Inside each plastic wheel of a small robot, a sleeve holds two flanged ball bearings in line. The bearings are 12.7 mm across and 4.76 mm wide, including a flange of 13.89 × 1.14 mm, and enter from both ends with the flanges outside. The wheel has a 16 mm bore, 18.5 mm long, and is held by an M2.5 set screw at mid-length; it must not creep sideways. The wheel carries 22 N, and a side force of 18 N acts at the floor, 33 mm below the axle. It runs dry, indoors. Supply is twenty a year.

Bearings pressed straight into plastic would loosen as it creeps, so the sleeve is steel, of a free-cutting grade because it is all lathe work. It is as long as the wheel's bore, 18.5 mm, and 15.96 mm across, so it slides in.

The side force makes 18 × 33 = 594 N mm. With the bearings at the two ends, about 16 mm apart, that is only 37 N on each.

The bore runs straight through at 12.69 mm, 0.01 mm under the bearings. Both seats come from one pass and are in line. The press does most of the holding: after the 0.5 mm chamfers, the flanges meet a land only 0.1 mm wide.

A groove at mid-length, 2.6 mm wide and 14.8 mm in diameter, takes the wheel's set screw. It lies between the bearings, so the screw cannot pinch them, and leaves a wall of just over 1 mm.

The part in build123d (millimetres):

```python
"""Wheel sleeve."""

from build123d import *

edge = 0.5
rim_w = 5.5
wheel_hub_len = 13
race_d = 12.7
sleeve_d, sleeve_bore = 15.96, race_d - 0.01
sleeve_len = rim_w + wheel_hub_len
sleeve_groove_d, sleeve_groove_w = 14.8, 2.6


def bored_ring(d, bore, length, chamfered=edge):
    """The half section of a plain ring with broken edges."""
    with BuildSketch(Plane.XZ) as section:
        with Locations((bore / 2, 0)):
            Rectangle((d - bore) / 2, length, align=Align.MIN)
        chamfer(section.vertices(), chamfered)
    return section.sketch


with BuildPart() as sleeve:
    revolve(bored_ring(sleeve_d, sleeve_bore, sleeve_len), Axis.Z)
    with BuildSketch(Plane.XZ):  # the wheel's set screw stands in this groove, so side loads can't shift the wheel
        with Locations((sleeve_d / 2, sleeve_len / 2)):
            Rectangle(sleeve_d - sleeve_groove_d, sleeve_groove_w)
    revolve(axis=Axis.Z, mode=Mode.SUBTRACT)

result = sleeve.part
```
